A frame in the front of an electrophoresis tank presses a glass column rearward. It has two identical plates, before and behind a web; this is the plate. In mm: X from the centreline, Z up from the tank's rim.

- Web: 15 deep, Z -19.5 to -4.5, X ±102.2.
- Three M8 screws push on the front plate at Z -12, X 0 and ±80, 250 N each.
- Two rubber pads, 12 wide, 24 high and 3.4 thick when squeezed, pass 375 N each from the rear plate to the glass, centred at X ±91.5, Z -12.
- The frame hangs on the side walls, X 102.5–127.5 each side, and slides back at least 3 by hand.
- Front wall to glass: 52.
- Clamps on the column start at Z 16; buffer stands at Z -51.
- Users watch the gel through the frame.
- 400 plates a year, splashed with TBE buffer.

Three screws push in front and two pads push behind, so the frame bends like a beam. At mid-width the moment is 375 x 91.5 - 250 x 80 = 14,300 N mm. One plate, 43 mm high and 15 mm thick, would carry that at 14,300 / (43 x 15² / 6) = 8.9 MPa. Two plates with the web between them form an I-beam 45 mm deep, and the stress falls to about 1 MPa. The frame and its pads take 48.4 of the 52 mm, leaving 3.6 mm to slide back.

The material is clear acrylic, so that the gel can be seen, milled from cast sheet and solvent-cemented to the web.

The plate is 195 mm wide, level with the pads' outer edges and 5 mm clear of each wall. Ears 8 mm high reach out to X 127.5 and rest on the rim, 8 mm below the column's clamps. Their 4 mm inner fillets end 1 mm short of the walls. The lower edge stays 16 mm above the buffer.

CAD program (CadQuery, mm):

```python
"""Pressure plate. Y runs up from its lower edge, 35 below the tank's rim; Z runs through its thickness."""

import cadquery as cq

BASE_W = 255
CHEEK_T = 10
WALL_T = 15
INNER_W = BASE_W - 2 * CHEEK_T
PLATE_W = 195
PLATE_H = 43
EAR_H = 8
EAR_R = 4
LOW = (True, False, False)

ears = (
    cq.Workplane("XY", origin=(0, PLATE_H - EAR_H, 0))
    .box(BASE_W, EAR_H, WALL_T, centered=LOW)
)

plate = (
    cq.Workplane("XY")
    .box(PLATE_W, PLATE_H, WALL_T, centered=LOW)
    .union(ears)
    .edges("|Z")
    .filter(lambda e: abs(e.Center().x) < INNER_W / 2 and EAR_H < e.Center().y < PLATE_H - EAR_H / 2)
    .fillet(EAR_R)
    .edges("|Z")
    .filter(lambda e: abs(e.Center().x) > INNER_W / 2)
    .fillet(EAR_R / 2)
)

result = plate
```
